The battery hatch of our drone is a thin shell that lifts off the nose. At its rear left corner something must reach down past the seam and take the screw that locks it.

Datum: x to the left from the centre plane, y aft from the hatch's rear edge, z up from the seam. The hatch is 1.5 mm thick, and its inner face is near x 95 just above the seam. Below the seam the fixed frame offers a flat pad at x 91.5, from y -26 to -9 and z -13 to -0.5; the lug comes to lie against its inner side. An M3 x 10 screw enters from outside at y -19, z -5.5, square to the shell, whose surface is at about x 96.3 there.

A battery plug reaches out to x 82.5. The pull is about 5 N, with the hatch taken off at every battery change. Make 100 a year of this hand.

The screw is worked at every battery change, so its thread must be metal: an M3 insert, 4 mm long, melted into the lug. The lug itself is sintered PA12, because its upper half must match the hatch's curved inside. It stays bare for the glue.

That upper half runs from z 1 to 14 and is 17 mm long, with a 0.19 mm glue line under the shell. At a pull of 5 N the bond is hardly loaded.

The lower half is a flat tab from x 86 to 91.3, down to z -11. Its face stops 0.2 mm short of the pad, so the hatch drops in freely and the screw then draws the two together. At 5.3 mm the tab holds the whole insert, with a 3.4 mm hole behind it for the screw's end. It clears the battery plug by 3.5 mm.

CAD program (build123d, mm):

```python
"""Left hatch lug. Takes the screw that locks the battery hatch

Built in the aircraft's frame: POD is the brief's datum, which lies at (0, -10, 170) and is turned 6 degrees about x, nose down.
"""

import functools
import math
from bisect import bisect
from itertools import accumulate
from build123d import *

WALL = 1.5  # wall of the pod
BOND = 0.19  # glue line between the hatch's shell and the lug
SLIP = 0.2  # gap between the lug's tab and the pad, before the screw is tightened
FAR = 1000
M3_CLEAR = 3.4
INSERT_D = 4
INSERT_LENGTH = 4
POD = Pos(0, -10, 170) * Rot(6, 0, 0)
NOSE_DOME = 62
POD_ROWS = [  # y, half width, belly, widest line, back, fullness below, lean of the section
    (-274, 52, -40, 0, 31, 2.5, 0),
    (-195, 60, -51, 0, 38, 2.5, 0),
    (-155, 72, -61, 0, 43, 2.5, 0),
    (-110, 83, -68, 0, 47, 2.5, 0),
    (-55, 93, -74, 0, 47, 2.5, 0),
    (5, 98, -79, 0, 44, 2.5, 0),
    (65, 99, -86, -8, 39, 2.6, 0),
    (135, 97, -92, -19, 30, 2.7, 0),
    (205, 90, -95, -30, 15, 2.8, 0),
    (265, 76, -99, -52, -3, 2.6, 2),  # the tail's shape
    (315, 58, -107, -68, -23, 2.3, 4),
    (356, 36, -116, -80, -44, 2, 6),
]
POD_BACK_FULL, POD_DRAFT = 2.25, 2.5
PAYLOAD_FRONT = 20
COVER_SCREWS = [(x, y) for y in (-135, -20) for x in (30, -30)]
PAYLOAD_SCREWS = [(x, y) for y in (206, PAYLOAD_FRONT + 7) for x in (30, -30)]
SHOULDER_SCREW = (69, 20)  # x and y of the screws behind the ring seam
HATCH_SCREW = (-19, -5.5)  # y and z on the pod's side
HATCH_PAD_X = 91.5  # the flat on which the hatch's lug is clamped
TOP_SCREWS = [(x, y) for y in (63, 161) for x in (48, -48)]


def other(place):
    """The same place on the other side of the aircraft."""
    p, x, z = place.position, place.x_axis.direction, place.z_axis.direction
    return Plane((-p.X, p.Y, p.Z), x_dir=(x.X, -x.Y, -x.Z), z_dir=(-z.X, z.Y, z.Z)).location


def both(*places):
    return [*places, *map(other, places)]


def facing(point, way):
    return Plane(point, z_dir=way).location


def on_surface(solid, start, way):
    """Where a ray from outside meets the solid; z points out of it."""
    point, normal = min(((p, n) for face in solid.faces() for p, n in face.find_intersection_points(Axis(start, way))), key=lambda hit: (hit[0] - Vector(start)).length)
    return facing(point, normal if normal.dot(Vector(way)) < 0 else -normal)


def block(x=(-FAR, FAR), y=(-FAR, FAR), z=(-FAR, FAR)):
    return Solid.make_box(x[1] - x[0], y[1] - y[0], z[1] - z[0], Plane((x[0], y[0], z[0])))


def drum(d, z0, z1):
    return Solid.make_cylinder(d / 2, z1 - z0, Plane.XY.offset(z0))


def bore(d, z0, z1):
    """Cuts a hole along z at the current locations."""
    add(drum(d, z0, z1), mode=Mode.SUBTRACT)


def insert_seat(length=INSERT_LENGTH, beyond=4):
    bore(INSERT_D, -length, 1)
    bore(M3_CLEAR, -length - beyond, 0)


def even(rows, count):
    """Rows at even steps, on curves that pass through the given ones and never overshoot them."""
    steps = [math.hypot(b[0] - a[0], max(abs(v - u) for u, v in zip(a[1:], b[1:]))) for a, b in zip(rows, rows[1:])]
    rates = [[(v - u) / h for u, v in zip(a, b)] for a, b, h in zip(rows, rows[1:], steps)]
    slopes = [rates[0], *([2 * p * q / (p + q) if p * q > 0 else 0 for p, q in zip(a, b)] for a, b in zip(rates, rates[1:])), rates[-1]]
    out = []
    for i in range(count):
        s, k = i * sum(steps) / (count - 1), 0
        while k < len(steps) - 1 and s > steps[k]:
            s, k = s - steps[k], k + 1
        t, h = s / steps[k], steps[k]
        out.append([(1 + 2 * t) * (1 - t) ** 2 * a + t * (1 - t) ** 2 * h * p + t * t * (3 - 2 * t) * b + t * t * (t - 1) * h * q for a, b, p, q in zip(rows[k], rows[k + 1], slopes[k], slopes[k + 1])])
    return out


def pod_arch(row, way):
    """Thirteen points over the back (way 1) or under the belly (-1) of a section, each with its tangent."""
    y, half, low, mid, high, full, lean = row
    rise, power = (high - mid, min(full, POD_BACK_FULL)) if way > 0 else (low - mid, full)
    draft = math.tan(math.radians(POD_DRAFT)) * abs(rise) * min(2 * (full - 2), 1)
    up = Vector(0, math.sin(math.radians(lean)), math.cos(math.radians(lean)))
    turns = [k * math.pi / 400 for k in range(401)]
    ups = [abs(math.sin(t)) ** (2 / power) if 0 < k < 400 else 0 for k, t in enumerate(turns)]
    fine = [Vector((half - draft * r) * math.copysign(abs(math.cos(t)) ** (2 / power), math.cos(t)), y, mid) + up * (rise * r) for t, r in zip(turns, ups)]
    run = [0, *accumulate((b - a).length for a, b in zip(fine, fine[1:]))]
    spots = [(bisect(run, s := run[-1] * k / 12) - 1, s) for k in range(1, 12)]
    inner = [(fine[i] + (fine[i + 1] - fine[i]) * ((s - run[i]) / (run[i + 1] - run[i])), fine[i + 1] - fine[i]) for i, s in spots]
    return [(fine[0], up * rise + Vector(-draft, 0, 0)), *inner, (fine[-1], -up * rise + Vector(-draft, 0, 0))]


@functools.cache
def pod_arches():
    y, half, low, mid, high, full, lean = POD_ROWS[0]
    dome = [(y + NOSE_DOME * (1 - math.sqrt(1 - f * f)), half * f, low * f, mid, high * f, full, lean) for f in (0.06, 0.2, 0.35, 0.5, 0.65, 0.8, 0.9)]
    return [{way: pod_arch(row, way) for way in (1, -1)} for row in even(dome + POD_ROWS[1:], 40)]


@functools.cache
def pod(depth=0):
    """The pod in its own frame, or what lies that deep under its surface."""
    arches, wires = pod_arches(), []
    for k, arch in enumerate(arches):
        edges = []
        for way in (1, -1):
            points = []
            for i, (point, tangent) in enumerate(arch[way]):
                if i in (0, 12):
                    tangent = arch[1][i][1].normalized() * way - arch[-1][i][1].normalized() * way
                along = Vector(0, 1, 0) if k in (0, len(arches) - 1) else arches[k + 1][way][i][0] - arches[k - 1][way][i][0]
                if k == len(arches) - 1:
                    along = (arch[1][0][0] - arch[1][12][0]).cross(arch[1][6][0] - arch[-1][6][0])
                    along *= math.copysign(1, along.Y)
                inward = Vector(0, 1, 0) if k == 0 else tangent.cross(along).normalized() * way
                points.append(point + inward * depth)
            step = sum((b - a).length for a, b in zip(points, points[1:])) / 12
            edges.append(Edge.make_spline(points, [arch[way][i][1].normalized() * step for i in (0, 12)], parameters=list(range(13)), scale=False))
        wires.append(Wire(edges))
    return Solid.make_loft(wires)


@functools.cache
def pod_screws():
    """The places of the screws that lie on the pod's surface, by what they hold."""
    below = lambda spots: [POD * on_surface(pod(), (x, y, -200), (0, 0, 1)) for x, y in spots]
    return dict(
        cover=below(COVER_SCREWS),
        payload=below(PAYLOAD_SCREWS),
        hatch=both(POD * on_surface(pod(), (200, *HATCH_SCREW), (-1, 0, 0))),
        top=[on_surface(POD * pod(), (x, y, 300), (0, 0, -1)) for x, y in TOP_SCREWS],
        shoulder=both(on_surface(POD * pod(), (*SHOULDER_SCREW, 300), (0, 0, -1))),
    )


IN_LUG = Pos(0, 0, -5.1)

y = HATCH_SCREW[0]
with BuildPart() as lug:
    add(POD * (pod(WALL + BOND) & block((86, FAR), (y - 9, y + 8), (1, 14))))
    add(POD * block((86, HATCH_PAD_X - SLIP), (y - 9, y + 8), (-11, 1.5)))
    with Locations(pod_screws()["hatch"][0] * IN_LUG):
        insert_seat()

result = lug.part
```
